This part carries a small assembly robot's outer-arm drives, indoors, 4,000 a year, under 34 N m about the elbow and 100 N up or 440 N outward at the tool shaft. In mm from the elbow axis and its own underside, x rearward, it meets the elbow reducer (Ø60 at z −2, twelve M3 on Ø54), its motor flange (Ø43 spigot, seat z 5.5, four M4 on Ø54), the shaft's bearing flange (Ø64, x −175) with its housing below (M4 at (−175,±37),(−116,0)), the upper nut plate (z 56, M4 at (−168,±37),(−146,±41), 4 mm pins at (−153.5,±40)) and, by M4, lift drive (z 54: (−97,−48),(−35,−47),(−35,−16.5)), roll motor (z 55: (−66,50),(−34.5,47),(−34.5,16.5)), idler (z 6: (−132,40.5),(−133,22),(−87.5,0.5)) and panel bracket (z 34.5: (26,±29)), plus a gyro board (z 8, M3 at (−110±15,−27±10)), the clip on its lead (z 12, M4 at (−17,−45.5)) and the earth lead (z 34.5, M4 at (2,−40)). The user's accessories screw on from below, by M4 at (−210,±10), (−117,±48) and (−97,±48). A cover, 126 by 261 inside, closes round it; two Ø12 stops up to z −0.9, 50 mm out and 19° off the inner arm's line, must catch it beyond ±141°.

So many seats at different heights suit a die casting, with every post grown from one floor. I use A380, cast in a two-part die, milled and painted. The floor is 4.5 mm thick, and a 34.5 mm high rim makes the tray stiff and gives the cover its seat.

The tall posts are 8 mm across at the top with 0.6° of draft. Ribs tie most of them to the rim or to each other, because belt pull would bend a free post. Each pair of dowel boss and rear nut-plate post is joined by a 5 mm rib almost to the top.

The 64 mm bore, the nut plate's posts and the dowel holes are finished from above in one set-up, which puts both shaft nuts on one axis. The elbow reducer's seat is cut from below, in a hub 8.2 mm deep.

Under the floor a lug, 12 mm wide and 7 mm deep, reaches 57 mm from the elbow and meets the inner arm's stops at about 147°.

The model, in CadQuery:

```python
"""Frame."""

import math
import cadquery as cq

UP, DOWN = 1, -1
PITCH = 0.7  # ISO coarse thread, M4
M3_SINK = 6.2
REAM_STOCK = 0.2
LEAD_IN = 0.5
EDGE_BREAK = 0.3  # at the mouths of holes that a hand meets
STOCK = 0.6  # left on the die castings for machining
CORE_DRAFT = 2


def tan(degrees):
    return math.tan(math.radians(degrees))


def polar(r, degrees):
    return r * math.cos(math.radians(degrees)), r * math.sin(math.radians(degrees))


def bolt_circle(pcd, count, start=0):
    return [polar(pcd / 2, start + 360 * k / count) for k in range(count)]


def both(*points):
    """The points and their mirror images in the robot's middle plane."""
    return [(x, side * y) for x, y in points for side in (1, -1)]


def closed(half):
    """A whole outline from its half on +y."""
    return [*half, *[(x, -y) for x, y in half[::-1] if y]]


def shifted(points, shift):
    return [(x + shift[0], y + shift[1]) for x, y in points]


LINK_2 = 175
SPLINE_D, SPLINE_PCD, SPLINE_SCREWS = 60, 54, 12  # the J2 reducer's circular spline
J2_SPLINE_Z = -2  # on the frame
QUILL = (-LINK_2, 0)
BELT_PITCH = 3
SPLINE_TEETH, PINION_TEETH, ROLL_BELT_TEETH = 62, 17, 96
IDLER_ANGLE = 20


def pitch_r(teeth):
    return teeth * BELT_PITCH / (2 * math.pi)


def centres(large, small, belt):
    """The distance between two pulleys on which that belt is taut."""
    step, c = pitch_r(large) - pitch_r(small), belt * BELT_PITCH / 2
    for _ in range(40):
        a = math.asin(step / c)
        c = (BELT_PITCH * (belt - (large + small) / 2) - 2 * a * step) / (2 * math.cos(a))
    return c


ROLL_C = centres(SPLINE_TEETH, PINION_TEETH, ROLL_BELT_TEETH)
IDLER = (polar(ROLL_C, IDLER_ANGLE)[0] - LINK_2, polar(ROLL_C, IDLER_ANGLE)[1])
NUT_FLANGE_D = 64
HOLDER_EARS = shifted([(-34, 12.5), (-35, -6), (10.5, -27.5)], IDLER)
PLAN = [(-218.6, 0), (-213.5, 21.6), (-204, 34.7), (-190, 44.2), (-160, 51), (-114, 58.7), (-69, 62), (-39, 61), (-16, 57.3), (6, 50.5), (26, 42), (36.5, 34.5), (40, 24)]
FLOOR_T, RIM_H, RIM_T = 4.5, 34.5, 3.6
FRAME_PARTING, BELLY_IN = 4, (1, 4.5)  # under the skirt the frame draws in by this much, at nose and back
HUB_D, HUB_H, FRAME_BORE, J2_SEAT_Z = 66, 8.2, 43, 5.5
LUG_X, LUG_W, LUG_H = -57, 12, 7
POST_H, POST_D, POST_DRAFT, PAD_H, PAD_D, BOARD_Z = 56, 8, 0.6, 6, 11, 8
NUT_POSTS, NUT_DOWELS = both((-168, 37), (-146, 41)), both((-153.5, 40))
PIN_D = 4
PIN_DEPTH = 7
MOTOR_POSTS, MOTOR_POST_H = [(-66, 50), (-34.5, 47), (-34.5, 16.5)], 55  # under the J4 motor
BRAKE_POSTS, BRAKE_POST_H = [(-97, -48), (-35, -47), (-35, -16.5)], 54  # under the J3 motor
BRACKET_POSTS, EARTH_POST = both((26, 29)), (2, -40)
CLAMP_BOSS, CLAMP_Z = (-17, -45.5), 12  # for the clip on the gyro board's lead
HOUSING_SCREWS = shifted([(0, 37), (0, -37), (59, 0)], QUILL)
NOSE_HOLES = both((-210, 10))
USER_PADS, USER_PAD_H = both((-117, 48), (-97, 48)), 1.5
BOARD_AT = (-110, -27)
BOARD_SCREWS = shifted(both((-15, 10), (15, 10)), BOARD_AT)
BLIND_BOSS_H, SPOT_FACE_D = 14, 12
TAPPED_POSTS = [(NUT_POSTS, POST_H), (MOTOR_POSTS, MOTOR_POST_H), (BRAKE_POSTS, BRAKE_POST_H), ([*BRACKET_POSTS, EARTH_POST], RIM_H)]
FRAME_POSTS = [*TAPPED_POSTS, (NUT_DOWELS, POST_H)]
FRAME_PADS = [*FRAME_POSTS, (HOLDER_EARS, PAD_H), (BOARD_SCREWS, BOARD_Z), ([CLAMP_BOSS], CLAMP_Z)]
J2_FLANGE_D = 66


def rods(d, z0, z1, points=((0, 0),)):
    return cq.Workplane("XY", origin=(0, 0, z0)).pushPoints(points).circle(d / 2).extrude(z1 - z0)


def bosses(d, foot, tip, points=((0, 0),), draft=CORE_DRAFT):
    """Drafted bosses, d across at their tip."""
    h, way = abs(tip - foot), cq.Vector(0, 0, math.copysign(1, tip - foot))
    return cq.Workplane("XY").newObject([cq.Solid.makeCone(d / 2 + h * tan(draft), d / 2, h, cq.Vector(x, y, foot), way) for x, y in points])


def bores(points, mouth, way, *steps, edge=0):
    """Stepped bores, each step a diameter and its depth from the mouth. edge: the chamfer at the mouth."""
    profile = [(0, mouth)]
    if edge:
        profile.append((steps[0][0] / 2 + edge, mouth))
    z = mouth + way * edge
    for d, depth in steps:
        profile += [(d / 2, z), (d / 2, mouth + way * depth)]
        z = mouth + way * depth
    profile.append((0, z))
    tool = cq.Workplane("XZ").polyline(profile).close().revolve(360, (0, 0, 0), (0, 1, 0)).val()
    return cq.Workplane("XY").newObject([tool.moved(cq.Location((x, y, 0))) for x, y in points])


def tap(depth, d=4):
    """A blind thread and the hole under it."""
    return (d, depth), (d - PITCH, depth + 3 * PITCH)


def inset(half, by):
    """A half outline, moved inward along its normals; both its ends run square to x."""
    moved = [(half[0][0] + by, half[0][1])]
    for before, point, after in zip(half, half[1:], half[2:]):
        a, b = cq.Vector(point) - cq.Vector(before), cq.Vector(after) - cq.Vector(point)
        along = (a.normalized() * b.Length + b.normalized() * a.Length).normalized()
        moved.append((point[0] + by * along.y, point[1] - by * along.x))
    return [*moved, (half[-1][0] - by, half[-1][1])]


def plan_wire(half, z):
    """The outer arm's outline: one curve round the nose, and a flat back."""
    points, guide = closed(half[::-1]), closed(PLAN[::-1])
    runs = [0.0]
    for a, b in zip(guide, guide[1:]):
        runs.append(runs[-1] + math.dist(a, b))
    curve = cq.Edge.makeSpline([cq.Vector(x, y, z) for x, y in points], [cq.Vector(0, 1, 0)] * 2, parameters=runs, scale=False)
    return cq.Wire.assembleEdges([curve, cq.Edge.makeLine(curve.endPoint(), curve.startPoint())])


def lofted(wires):
    return cq.Workplane(obj=cq.Solid.makeLoft(wires, True))


def rib(a, b, top, z0=1, width=3):
    """A drafted rib from a to b."""
    foot = width / 2 + (top - z0) * tan(1.2)
    across = cq.Plane((*a, 0), (a[1] - b[1], b[0] - a[0], 0), (b[0] - a[0], b[1] - a[1], 0))
    return cq.Workplane(across).polyline([(-foot, z0), (foot, z0), (width / 2, top), (-width / 2, top)]).close().extrude(math.dist(a, b))


def frame_bosses():
    """The J2 seat, the posts, and the ribs that tie them to the rim."""
    inside = bosses(J2_FLANGE_D - 2, 1, J2_SEAT_Z + STOCK)
    for points, z in FRAME_POSTS:
        inside = inside.union(bosses(POST_D, 1, z + STOCK, points, POST_DRAFT))
    inside = (
        inside.union(bosses(PAD_D, 1, PAD_H + STOCK, HOLDER_EARS))
        .union(bosses(7, 1, BOARD_Z + STOCK, BOARD_SCREWS))
        .union(bosses(9, 1, CLAMP_Z + STOCK, [CLAMP_BOSS]))
        .union(bosses(8, 1, BLIND_BOSS_H, HOUSING_SCREWS + NOSE_HOLES))
        .union(bosses(8, 1, BLIND_BOSS_H - 2.5, USER_PADS))
    )
    ties = [(MOTOR_POSTS[0], 59), (MOTOR_POSTS[2], 58), (BRAKE_POSTS[0], 58), (BRAKE_POSTS[1], 58), *[(post, 47) for post in NUT_POSTS[:2]]]
    for (x, y), reach in ties:
        inside = inside.union(rib((x, y), (x, math.copysign(reach, y)), RIM_H - 4))
    inside = inside.union(rib(*BRAKE_POSTS[1:], CLAMP_Z - 2))  # low: the brake's plug and the board's lead pass over it
    for dowel, post in zip(NUT_DOWELS, NUT_POSTS[2:]):
        x = (dowel[0] + post[0]) / 2
        inside = inside.union(rib(dowel, post, POST_H - 4, width=5))
        inside = inside.union(rib((x, post[1]), (x, math.copysign(50.5, post[1])), RIM_H - 4, width=7))
    for x, y in USER_PADS[:2]:
        inside = inside.union(rib((x, y), (x, math.copysign(55, y)), BLIND_BOSS_H - 3, width=4))
    return inside


def frame_underside():
    # meets the inner arm's bosses at the ends of J2's travel
    lug = (
        cq.Workplane("XY", origin=(LUG_X / 2, 0, 1))
        .placeSketch(cq.Sketch().rect(-LUG_X, LUG_W).vertices().fillet(1.5))
        .extrude(-LUG_H - 1, taper=CORE_DRAFT)
    )
    pads = (
        cq.Workplane("XY", origin=(0, 0, 1))
        .pushPoints(both(((USER_PADS[0][0] + USER_PADS[2][0]) / 2, USER_PADS[0][1])))
        .slot2D(USER_PADS[2][0] - USER_PADS[0][0] + 10.5, 10.5)
        .extrude(-USER_PAD_H - 1, taper=10)
    )
    return bosses(HUB_D - 0.4, 1, -HUB_H).union(lug).union(pads)


def frame_casting():
    belly = [front if front[0] < -LINK_2 / 4 else back for front, back in zip(*[inset(PLAN, by) for by in BELLY_IN])]
    skin = lofted([plan_wire(belly, 0), plan_wire(inset(PLAN, -0.3), FRAME_PARTING), plan_wire(inset(PLAN, 0.6), RIM_H)])
    hollow = lofted([plan_wire(inset(PLAN, RIM_T + by), z) for z, by in ((FLOOR_T, 3.1), (FLOOR_T + 1.5, 1.6), (RIM_H + 1, 0.6))])
    lug_core = (
        cq.Workplane("XY", origin=((LUG_X - HUB_D / 2 + 3) / 2, 0, 4 - LUG_H))
        .slot2D(-LUG_X - HUB_D / 2 - 4, LUG_W - 7)
        .extrude(LUG_H + 1, taper=-4)
    )
    return skin.cut(hollow).union(frame_underside()).union(frame_bosses()).cut(lug_core)


frame = frame_casting()

# machined faces and seats
for points, z in FRAME_PADS:
    frame = frame.cut(rods(SPOT_FACE_D, z, z + 1, points))
frame = (
    frame.cut(rods(J2_FLANGE_D, J2_SEAT_Z, J2_SEAT_Z + 1))
    .cut(bores([(0, 0)], J2_SEAT_Z, DOWN, (FRAME_BORE, J2_SEAT_Z - J2_SPLINE_Z), edge=LEAD_IN))
    .cut(bores([(0, 0)], -HUB_H, UP, (SPLINE_D, HUB_H + J2_SPLINE_Z), edge=LEAD_IN))
    .cut(bores([QUILL], 0, UP, (NUT_FLANGE_D, BLIND_BOSS_H + 1), edge=LEAD_IN))
)

# circular spline screws and J2 flange screws
spline_points = bolt_circle(SPLINE_PCD, SPLINE_SCREWS, 180 / SPLINE_SCREWS)
frame = frame.cut(bores(spline_points, J2_SEAT_Z, DOWN, (M3_SINK, 3.3), (3.4, J2_SEAT_Z - J2_SPLINE_Z)))
frame = frame.cut(bores(bolt_circle(SPLINE_PCD, 4), J2_SPLINE_Z, UP, (4, J2_SEAT_Z - J2_SPLINE_Z)))

# posts
for points, z in TAPPED_POSTS:
    frame = frame.cut(bores(points, z, DOWN, *tap(10)))
frame = frame.cut(bores(NUT_DOWELS, POST_H, DOWN, (PIN_D, PIN_DEPTH), (PIN_D - REAM_STOCK, PIN_DEPTH + 1)))

# holes from below
frame = (
    frame.cut(bores(BOARD_SCREWS, 0, UP, (3, BOARD_Z), edge=EDGE_BREAK))
    .cut(bores([CLAMP_BOSS], 0, UP, (4, CLAMP_Z), edge=EDGE_BREAK))
    .cut(bores(HOLDER_EARS, 0, UP, (4, PAD_H), edge=EDGE_BREAK))
    .cut(bores(HOUSING_SCREWS, 0, UP, *tap(8.5)))
    .cut(bores(NOSE_HOLES, 0, UP, *tap(8), edge=EDGE_BREAK))
    .cut(bores(USER_PADS, -USER_PAD_H, UP, *tap(8), edge=EDGE_BREAK))
)

result = frame
```
